The little finger's servo sits low in the palm of our robotic hand, so its link is long. Fifty a year.

From the centre of a 4 mm ball on the servo's horn, z runs up to the finger, y toward the palm and x outward, away from the horn. The ball's stud lies along x and is screwed into the horn from outside. Its neck is 2.1 mm thick, and the horn's face is 3 mm from the ball's centre.

At the top, a 2 mm pin lies along y, tilted 38 degrees with the swivel that holds it. It is at y = 4.0, z = 59.5, in a slot 2.7 mm wide.

Over the middle of its length the link moves in a channel that runs from x = -1.0, where another servo's case stands, to x = 3.3. On the way up it leans outward by some 2 mm with the finger open and 3.4 mm fully bent. Bending the finger pushes on the link: in use, at 0.12 N m from the servo, about 15 N with the finger open and 28 N fully bent, where the link's lever about the servo's shaft is only 4.3 mm. A stall there, at 0.18 N m, makes it 42 N.

Length and a narrow channel pull against each other here. The channel is 4.3 mm wide and the link slants through it, so I make the bar 2.8 mm wide. The other way there is room, and its depth grows from 3.2 mm near the ball to 6 mm at z = 15, stays so up to z = 50 and falls to 4.8 mm near the top.

As a pinned strut only 3.2 mm deep it would buckle at about π² x 1,650 x 5.85 / 59.7² = 27 N. That falls just short of the 28 N in use. Even a depth of 4.0 mm gives only 33 N, and a stall near full bend puts 42 N on the link. So the bar is 6 mm deep over most of its length. With 6 x 2.8³ / 12 = 11.0 mm⁴ it buckles at about 50 N, or 49 N with its thinner ends. That is above the stall by only a sixth, so it still needs a load test.

The cup is turned 90 degrees to face the stud from the side. Its seat is 4.1 mm and its neck 3.2 mm, so the 4 mm ball holds it against the horn. At the top the bar turns 38 degrees into a 2.5 mm tongue for the swivel.

Sintered PA12 forms the cup and the angled tongue in one piece without supports; both are then drilled.

CAD program (build123d, mm):

```python
"""Side link."""

import math
from build123d import *

CUT = Mode.SUBTRACT
PIN_D = 2  # grooved pins of the linkage
PIN_PLAY = 0.05
LINK_PLAY = 0.1
LEAD_IN = 0.3
BALL_D = 4
LEVER_T = 2.5
TONGUE_R = 2.2
LINK_T = 3.2
CUP_D, CUP_RIM, CUP_SOLE, CUP_NECK, CUP_FLARE = 6.4, 1, -2.6, 3.2, 0.6  # the ball overlaps the neck by 0.4 a side
SIDE_KNEE = (0.8, 54, 2.4)
SIDE_DEEP = [(0.2, 15, 3), (0.7, 50, 3)]  # between these the bar is 6 mm deep, so that a stall doesn't buckle it
SIDE_LINK = (54.4, 6.5, 38, 90, 0)
SIDE_LINK_W = 2.8


def sin(degrees):
    return math.sin(math.radians(degrees))


def cos(degrees):
    return math.cos(math.radians(degrees))


def frame(origin, z_dir, x_dir=None):
    return Location(Plane(origin, x_dir=x_dir, z_dir=z_dir))


def point(place, *at):
    return (place * Pos(*at)).position if at else place.position


def way(place, *direction):
    return point(place, *direction) - place.position


def boss(at, along, d, length, mode=Mode.ADD):
    with Locations(frame(at, along)):
        Cylinder(d / 2, length, align=(Align.CENTER, Align.CENTER, Align.MIN), mode=mode)


def holes(listed):
    """Holes given as (mouth, direction, diameter, depth)."""
    for hole in listed:
        boss(*hole, mode=CUT)


def bores(listed):
    """Drilled holes for pins and pivots, each with a lead-in."""
    holes(listed)
    for mouth, along, d, _ in listed:
        with Locations(frame(mouth, along)):
            Cone(d / 2 + LEAD_IN, d / 2 - LEAD_IN, 2 * LEAD_IN, align=(Align.CENTER, Align.CENTER, Align.MIN), mode=CUT)


def webbed(*chains):
    """A sketch of circles (x, y, radius); the neighbours of a chain are joined along their tangents."""
    with BuildSketch() as sketch:
        for chain in chains:
            for x, y, r in chain:
                with Locations((x, y)):
                    Circle(r)
            for (x0, y0, r0), (x1, y1, r1) in zip(chain, chain[1:]):
                heading, spread = math.atan2(y1 - y0, x1 - x0), math.acos((r0 - r1) / math.hypot(x1 - x0, y1 - y0))
                ends = [(x0, y0, r0, -1), (x1, y1, r1, -1), (x1, y1, r1, 1), (x0, y0, r0, 1)]
                Polygon(*[(x + r * math.cos(heading + s * spread), y + r * math.sin(heading + s * spread)) for x, y, r, s in ends], align=None)
    return sketch.sketch


def across_x(sketch, x, mode=Mode.ADD, place=Location()):
    """A profile in (y, z), extruded between two x."""
    extrude(place * Plane.YZ.offset(x[0]).location * sketch, amount=x[1] - x[0], dir=way(place, 1, 0, 0), mode=mode)


def across_y(sketch, y, mode=Mode.ADD, place=Location()):
    """A profile in (x, z), extruded between two y."""
    extrude(place * Plane.XZ.offset(-y[0]).location * sketch, amount=y[1] - y[0], dir=way(place, 0, 1, 0), mode=mode)


Z = (0, 0, 1)
BACK = (0, -1, 0)
DOWN = (0, 0, -1)
BLADE = (-LEVER_T / 2, LEVER_T / 2)


def link_end(size):
    """The link's cross pin, seen from its ball: the pin lies along y, the swivel follows along z."""
    run, dive, angle = size[:3]
    return Pos(0, dive * sin(angle), run + dive * cos(angle)) * Rot(-angle, 0, 0)


def link_cup(size):
    """The cup's frame: at the ball's centre, z along the stud and away from the horn."""
    sideways, forward = size[3:]
    return frame((0, 0, 0), (sin(sideways) * cos(forward), -cos(sideways) * cos(forward), sin(forward)))


def link_bores(size):
    end, cup = link_end(size), link_cup(size)
    return [(point(end, 0, BLADE[1], 0), way(end, *BACK), PIN_D + PIN_PLAY, LEVER_T), (point(cup, 0, 0, CUP_RIM), way(cup, *DOWN), BALL_D + LINK_PLAY, CUP_RIM)]


size = SIDE_LINK
width = SIDE_LINK_W
knee = SIDE_KNEE
bowed = (0, 0, 0)
gusset = False

end, cup, (bow, bow_to, in_line) = link_end(size), link_cup(size), bowed
neck = point(end, 0, 0, -TONGUE_R - 0.8 - LINK_T / 2)
with BuildPart() as link:
    across_x(webbed([(0, CUP_D / 2 + 1.2, LINK_T / 2), *SIDE_DEEP, knee, (neck.Y, neck.Z, LINK_T / 2 + 0.2)]), (-width / 2 - bow, width / 2))
    if bow:
        across_y(webbed([(x, z, width / 2 - 0.05) for x, z in ((-0.6 * bow, 4.4), (-bow, 7), (-bow, bow_to), (0, neck.Z - in_line), (0, neck.Z + 2))]), (-5, 30), Mode.INTERSECT)
    across_y(webbed([(0, 0, TONGUE_R), (0, -TONGUE_R - 0.8, TONGUE_R), (0, -TONGUE_R - 3, width / 2 - 0.1)]), BLADE, place=end)
    eye = webbed([(0, 0, CUP_D / 2 - 0.4), (-0.8 * bow, CUP_D, min(width, LINK_T) / 2 - 0.1)])
    (across_x if size == SIDE_LINK else across_y)(eye, BLADE)
    if gusset:  # backs a cup that leans forward
        wall = point(Rot(-size[4], 0, 0), 0, 0.5, CUP_D / 2 - 0.6)
        across_x(webbed([(wall.Y, wall.Z, 1.4), (0, CUP_D + 2, LINK_T / 2)]), (0.3 - width / 2, width / 2 - 0.3))
    boss(point(cup, 0, 0, CUP_RIM), way(cup, *DOWN), CUP_D, CUP_RIM - CUP_SOLE - CUP_FLARE)
    with Locations(cup * Pos(0, 0, CUP_SOLE + CUP_FLARE / 2)):
        Cone(CUP_D / 2 - CUP_FLARE, CUP_D / 2, CUP_FLARE)
    holes([(point(cup, 0, 0, CUP_RIM), way(cup, *Z), CUP_D - 0.6, 2), ((0, 0, 0), way(cup, *DOWN), CUP_NECK, 4)])
    with Locations(cup * Pos(0, 0, CUP_SOLE + CUP_FLARE / 2)):
        Cone(CUP_NECK / 2 + CUP_FLARE, CUP_NECK / 2, CUP_FLARE, mode=CUT)
    bores(link_bores(size))
    with Locations(cup):
        Sphere((BALL_D + LINK_PLAY) / 2, arc_size2=0, mode=CUT, align=(Align.CENTER, Align.CENTER, Align.MAX))

result = link.part
```
